The piece joins a spray rod to the hinged head that it hangs from. Depths are measured down from the head's flat lower face.

- Head: a 30 mm bore holds an electronic driver, whose underside is 4 mm above the face. Around it is a flange 58 mm across and 4 mm thick, with three holes for M3 screws on a 51 mm circle. The screws come from above and are 30 mm long.
- Rod: a 25.4 mm aluminium tube. It starts 2 mm below the face and has an 8 mm hole in its side, 15 mm below it. Opposite that hole, 12 mm below the face, is a flat-floored dimple for an M5 set screw 10 mm long; it is 5.2 mm wide and 1.2 mm deep.
- A 4 mm cable comes in through that side hole and goes up to the driver. Another runs from the driver down the rod.
- Load: 5.4 N m of bending when the folded rod, lying level, is jolted at 3 g, and constant vibration.
- The driver must be reachable without disturbing the rod.
- Spray all around; 1,600 a year.

Apart from a few cross holes the piece is round, so it is turned from 6061 in two chuckings. A 29.9 mm spigot, 3 mm high, centres it in the head's bore.

The rod goes 24 mm deep into a 25.5 mm seat and stops on a shoulder. That leaves 0.05 mm all round for adhesive, over some 1,900 mm². An M5 set screw in the side secures the bond. The wall is 9.25 mm thick there, so the screw has about eleven turns. Its tip sits on the floor of the rod's dimple, so its outer end lies 0.5 mm below the surface and doesn't stand out. Above the shoulder a 20 mm bore lets both cables through, and an 8 mm hole lines up with the one in the rod.

The flange lies at the lower end, 22 to 26 mm below the face, with three M3 threads. The screws pass outside the 44 mm body, so they have a long free length, which stretches and keeps them tight under vibration. Undo the three and the head comes off with its driver, while rod and bond stay as they are.

CAD program (build123d, mm):

```python
"""Rod socket. z = 0 is the axis of the head's hinge, 60 mm above the head's lower face; z points up."""

from collections import namedtuple
from math import cos, radians, sin
from build123d import *

X = Vector(1, 0, 0)
Z = Vector(0, 0, 1)
UP = (Align.CENTER, Align.CENTER, Align.MIN)
PITCH = {3: 0.5, 4: 0.7, 5: 0.8, 6: 1.0, 8: 1.25, 16: 1.5, 24: 1.5, 33: 2}
Bore = namedtuple("Bore", "at way d depth kind", defaults=["drill"])
HEAD_LOW = -60
HEAD_BORE = 30
FLANGE_R, FLANGE_T, FLANGE_PCD = 29, 4, 51
SOCKET_R, SOCKET_LOW, SOCKET_SPIGOT, SOCKET_SCREW_Z, SOCKET_WIRE_Z = 22, -86, 3, -72, -75
SOCKET_WAY = 20
FLANGE_SCREWS = [(FLANGE_PCD / 2 * cos(radians(a)), FLANGE_PCD / 2 * sin(radians(a))) for a in (60, 180, 300)]
UPPER_ROD = (25.4, -62, -273)
SOCKET_HOLES = ([Bore((x, y, SOCKET_LOW), Z, 3, FLANGE_T, "tap through") for x, y in FLANGE_SCREWS]
                + [Bore((-SOCKET_R, 0, SOCKET_SCREW_Z), X, 5, 10, "tap through"), Bore((SOCKET_R, 0, SOCKET_WIRE_Z), -X, 8, 10.5)])


def outline(points):
    """A closed sketch through (x, y) or (x, y, corner radius)."""
    if sum(a[0] * b[1] - a[1] * b[0] for a, b in zip(points, points[1:] + points[:1])) < 0:
        points = points[::-1]
    with BuildSketch() as sketch:
        Polygon(*[p[:2] for p in points], align=None)
        for x, y, radius in (p for p in points if len(p) == 3):
            fillet(sketch.vertices().sort_by_distance((x, y, 0))[0], radius)
    return sketch.sketch


def turned(profile, mode=Mode.ADD):
    """Revolves (radius, z) about z."""
    return revolve(Plane.XZ * outline(profile), Axis.Z, mode=mode)


def rod(start, way, d, length, mode=Mode.ADD):
    with Locations(Plane(start, z_dir=way)):
        Cylinder(d / 2, length, align=UP, mode=mode)


def tap_drill(d):
    return round(d - PITCH[d] + 0.01, 1)


def ream_drill(d):
    return round(d - 0.2, 1)


def cut_holes(holes):
    for hole in holes:
        if hole.kind == "lead-in":
            with Locations(Plane(hole.at, z_dir=hole.way)):
                Cone(hole.d / 2 + hole.depth, hole.d / 2 - hole.depth, 2 * hole.depth, align=UP, mode=Mode.SUBTRACT)
        else:
            rod(hole.at, hole.way, hole.d, hole.depth, Mode.SUBTRACT)
        if hole.kind == "tap":
            rod(hole.at, hole.way, tap_drill(hole.d), hole.depth + 3 * PITCH[hole.d], Mode.SUBTRACT)
        if hole.kind == "blind ream":
            rod(hole.at, hole.way, ream_drill(hole.d), hole.depth + 1, Mode.SUBTRACT)


def socket_profiles():
    """The outside from the top, and the bore from below."""
    spigot, top, seat = HEAD_BORE / 2 - 0.05, HEAD_LOW + SOCKET_SPIGOT, UPPER_ROD[0] / 2 + 0.05
    return ([(spigot - 0.5, top), (spigot, top - 0.5), (spigot, HEAD_LOW), (SOCKET_R, HEAD_LOW), (SOCKET_R, SOCKET_LOW + FLANGE_T),
             (FLANGE_R, SOCKET_LOW + FLANGE_T), (FLANGE_R, SOCKET_LOW)],
            [(seat + 0.5, SOCKET_LOW), (seat, SOCKET_LOW + 0.5), (seat, UPPER_ROD[1]), (SOCKET_WAY / 2, UPPER_ROD[1]), (SOCKET_WAY / 2, top)])


outside, bore = socket_profiles()
with BuildPart() as socket:
    turned(outside + bore)
    cut_holes(SOCKET_HOLES)

result = socket.part
```
